- Carries four servo drives and their circuit breaker inside a cabinet, and is fitted with all of them already mounted.
- The cabinet offers four M8 threads in a rectangle, 590 mm across and 1,740 mm high. The door opening is 660 mm wide and 1,960 mm high.
- Each drive weighs 3 kg and is 110 mm wide and 240 mm high, with M6 fixing points 270 mm apart, one above the other. Drives need 30 mm of air between them.
- The breaker is 70 mm wide and 110 mm high, with M6 fixing points 140 mm apart, and belongs above the drives.
- Motor cables leave downward and need free space there.
- The drives' metal backs must make electrical contact with the plate.
- 12 a year.

Contact with the drives rules out paint, so the plate is bare galvanised sheet, DX51D, 3 mm thick. It is cut by laser and its M6 holes are tapped in a jig.

At 640 x 1,800 mm it passes through the door with 10 mm to spare on each side. Four upright slots, 16 x 10 mm, meet the cabinet's threads and take up its tolerance over 1,740 mm.

The drives stand in one row, 140 mm apart, which leaves the 30 mm of air. Their centres are 495 mm above the plate's middle. The breaker sits above the gap between the two left-hand drives, 780 mm above the middle. Below the drives some 1,240 mm stays empty for cables.

The drives weigh 12 kg together, so 3 mm needs no folded edges.

The model, in build123d:

```python
"""Servo backplate."""

from build123d import *

def grid(xs, ys, *more):
    return [(x, y, *more) for x in xs for y in ys]


def both(size):
    return (-size, size)


CLEAR = {5: 5.5, 6: 6.6, 8: 9, 10: 11, 12: 14, 16: 18}
SLOT = {6: (12, 7), 8: (16, 10)}  # length and width, for screws that stand far apart
LUG = (30, 40, 3)  # the fixing lugs at both ends of boxes and trunking
BACKPLATE = (640, 1800, 3)  # width, height, thickness
BACKPLATE_SCREWS = grid(both(295), both(870))
INVERTER, SERVO_DRIVE, SMALL_INVERTER, CONTROLLER, CONTACTOR = (330, 170, 210), (240, 110, 200), (190, 80, 150), (130, 260, 120), (110, 70, 130)
BACKPLATE_GEAR = (  # for each bay: what, across, up
    [("supply", -200, 600), ("main", 0, 600), ("contactor", 100, 600), ("contactor", 200, 600), ("plc", -150, 250), ("safety", 150, 250), ("16 A", -100, 600), ("earth", 200, -550)],
    [("inverter", x, 450) for x in (-200, 0, 200)] + [("small", x, 0) for x in range(-250, 251, 100)] + [("32 A", -100, 780), ("16 A", 100, 780)],
    [("servo", x, 495) for x in range(-210, 211, 140)] + [("32 A", -140, 780)],
)
EARTH_BAR = (200, 30, 30)
GEAR_SIZES = {"main": CONTACTOR, "16 A": CONTACTOR, "32 A": CONTACTOR, "earth": EARTH_BAR, "contactor": CONTACTOR, "supply": CONTACTOR, "plc": CONTROLLER, "safety": CONTROLLER, "inverter": INVERTER, "small": SMALL_INVERTER, "servo": SERVO_DRIVE}


def cut_plate(outline, t, holes=(), corner=0, slots=(), windows=(), sunk=()):
    """Plate about z = 0. Holes: x, y, d. Slots: x, y, length, width, angle. Windows: x, y, w, h. Sunk: x, y, screw."""
    with BuildPart() as part:
        with BuildSketch() as flat:
            Polygon(*outline, align=None)
            if corner:
                fillet(flat.vertices(), corner)
            for x, y, d in holes:
                with Locations((x, y)):
                    Circle(d / 2, mode=Mode.SUBTRACT)
            for x, y, length, width, angle in slots:
                with Locations((x, y)):
                    SlotOverall(length, width, rotation=angle, mode=Mode.SUBTRACT)
            for w, h in sorted({window[2:] for window in windows}):
                with Locations(*[window[:2] for window in windows if window[2:] == (w, h)]):
                    RectangleRounded(w, h, min(w, h, 120) / 6, mode=Mode.SUBTRACT)
        extrude(amount=t / 2, both=True, dir=(0, 0, 1))
        for x, y, screw in sunk:
            with Locations((x, y, t / 2)):
                CounterSinkHole(CLEAR[screw] / 2, 1.12 * screw, t, 90)  # ISO 10642
    return part.part


def corners(x0, x1, y0, y1):
    return [(x0, y0), (x1, y0), (x1, y1), (x0, y1)]


def plate(size, holes=(), corner=3, **cuts):
    w, h, t = size
    return cut_plate(corners(-w / 2, w / 2, -h / 2, h / 2), t, holes, corner, **cuts)


def lugs(size):
    return both(size[0] / 2 + LUG[0] / 2)


bay = 2

gear = [(x, y + dy, 6) for kind, x, y in BACKPLATE_GEAR[bay] for dy in lugs(GEAR_SIZES[kind])]

result = plate(BACKPLATE, gear, 5, slots=[(x, y, *SLOT[8], 90) for x, y in BACKPLATE_SCREWS])
```
